- Closes the left side of a dispensing machine's welded cabinet and helps carry the deck and hood above it. 200 a year, indoors.
- Datum: y runs back from the cabinet's front, z up from the floor.
- Frame: 40 mm tubes lie flush behind the part along both upright edges, at z 120 to 160 and at z 730 to 790. The cabinet is 790 deep and starts at z 120.
- Deck: its underside lies at z 897 and needs support along this side.
- Hood: two M5 screws come down from above at y 535 and 705, 20 in from the outer face. A third M5 passes up from below at y 320, 19 in.
- Recess for mains and air: clear opening 230 (y) by 204 (z), centred on y 550, z 352.
- Fan: 120 square, screws M4 on a 105 square, centred on y 330, z 478. It draws air through this wall, and fingers must stay out.

The part is a wall, a shelf for the deck and an air inlet, so one bent sheet can do all three. I laser cut it from 1.5 mm DC01, weld it to the frame and powder coat it with the cabinet.

The top edge folds inward by 36 mm at z 897. The deck lies on this flange, and the hood's screws clamp deck and hood to it. Two 6.4 mm holes take M5 clinch nuts, since 1.5 mm is too thin to tap. The third hole is 7 mm, so its screw passes freely. An M5 cap screw's 8.5 mm head would bear there on a rim of only 0.75 mm, so I put a washer 15 mm wide under it.

The fan's grille is cut into the sheet and saves a bought one. Five rings of 4 mm slots are meant to keep fingers out, with 5 mm bars between rings and four 5 mm spokes. A fan's blades start close behind its frame, so this has to be proved with a test finger. ISO 13857 asks for 10 mm behind a slot over 4 and up to 6 mm wide, and this fan's blades start some 4 mm behind the sheet. So 5 mm slots would fall some 6 mm short of the safe distance, while behind 4 mm slots 2 mm is enough.

The slots open about 4,200 mm². The innermost ring lies over the fan's hub, so they bare some 42% of its blade ring. At 5 mm wide they would open about 5,200 mm² and bare some 52%.

The recess opening has 2 mm corners and matches the clear size asked for.

The part in CadQuery (millimetres):

```python
"""Left skin."""

import math
import cadquery as cq


def pm(half, middle=0):
    """Two places, half to each side of a middle."""
    return (middle - half, middle + half)


CLEAR = {3: 3.4, 4: 4.5, 5: 5.5, 6: 6.6, 8: 9, 10: 11, 16: 18}
LOOSE = {3: 4, 4: 5, 5: 7, 6: 8}  # holes that meet across bends or welds
CLINCH_HOLE = {3: 4.2, 4: 5.4, 5: 6.4}
WIDTH = 950
DEPTH = 790
SILL_Z, DECK_Z = 120, 900
SKIN, DECK_T = 1.5, 3
HALF = WIDTH / 2
INNER = HALF - SKIN
SKIN_TOP = DECK_Z - DECK_T
SIDE_FLANGE = 36
RECESS_Y, RECESS_Z, RECESS = 550, 352, (80, 230, 204)
FAN_Y = 330
FAN_Z = 478
FAN_PITCH = 105
GRILLE_RINGS, GRILLE_SLOT, GRILLE_SPOKE = (19, 28, 37, 46, 55), 4, 5  # a wider slot needs 10 to the blades, ISO 13857
HOOD_Y = 292
PILLAR_T = 38
HOOD_SIDE_SCREWS = [(x, y) for x in pm(HALF - 20) for y in (535, 705)]
PILLAR_SCREWS = [(x, HOOD_Y + 28) for x in pm(HALF - PILLAR_T / 2)]


def polar(radius, angle):
    """The point at a radius and an angle in degrees."""
    return (radius * math.cos(math.radians(angle)), radius * math.sin(math.radians(angle)))


def arc_slot(plane, radius, start, end, width):
    """Adds a slot with round ends, its middle line an arc about the plane's origin."""
    inner, outer, middle = radius - width / 2, radius + width / 2, (start + end) / 2
    (u0, v0), (u1, v1) = polar(radius, start), polar(radius, end)
    du0, dv0 = polar(width / 2, start - 90)
    du1, dv1 = polar(width / 2, end + 90)
    return (
        plane.moveTo(*polar(inner, start))
        .threePointArc(polar(inner, middle), polar(inner, end))
        .threePointArc((u1 + du1, v1 + dv1), polar(outer, end))
        .threePointArc(polar(outer, middle), polar(outer, start))
        .threePointArc((u0 + du0, v0 + dv0), polar(inner, start))
        .close()
    )


def flange_holes(points, d):
    """Tools for the holes in the left side's flange."""
    return (
        cq.Workplane("XY", origin=(0, 0, SKIN_TOP))
        .pushPoints([(x, y) for x, y in points if x < 0])
        .circle(d / 2)
        .extrude(-SKIN)
    )


# a cabinet side with the flange that carries deck and hood
skin = (
    cq.Workplane("XZ")
    .polyline([
        (-HALF, SILL_Z),
        (-INNER, SILL_Z),
        (-INNER, SKIN_TOP - SKIN),
        (-HALF + SIDE_FLANGE, SKIN_TOP - SKIN),
        (-HALF + SIDE_FLANGE, SKIN_TOP),
        (-HALF, SKIN_TOP),
    ])
    .close()
    .extrude(-DEPTH)
)
skin = skin.edges(cq.selectors.NearestToPointSelector((-INNER, DEPTH / 2, SKIN_TOP - SKIN))).fillet(SKIN)
skin = skin.edges(cq.selectors.NearestToPointSelector((-HALF, DEPTH / 2, SKIN_TOP))).fillet(2 * SKIN)
skin = skin.cut(flange_holes(HOOD_SIDE_SCREWS, CLINCH_HOLE[5]))
skin = skin.cut(flange_holes(PILLAR_SCREWS, LOOSE[5]))  # a washer 15 wide goes under the screw's head

recess = (
    cq.Workplane("YZ", origin=(-HALF, RECESS_Y, RECESS_Z))
    .rect(RECESS[1], RECESS[2])
    .extrude(SKIN)
    .edges("|X")
    .fillet(2)
)
skin = skin.cut(recess)

# fan grille
grille = cq.Workplane("YZ", origin=(-HALF, FAN_Y, FAN_Z))
for radius in GRILLE_RINGS:
    spoke = math.degrees(math.asin((GRILLE_SPOKE + GRILLE_SLOT) / 2 / radius))
    for quarter in (0, 90, 180, 270):
        grille = arc_slot(grille, radius, quarter + spoke, quarter + 90 - spoke, GRILLE_SLOT)
skin = skin.cut(grille.extrude(SKIN))

fan_screws = (
    cq.Workplane("YZ", origin=(-HALF, FAN_Y, FAN_Z))
    .rarray(FAN_PITCH, FAN_PITCH, 2, 2)
    .circle(CLEAR[4] / 2)
    .extrude(SKIN)
)
skin = skin.cut(fan_screws)

result = skin
```
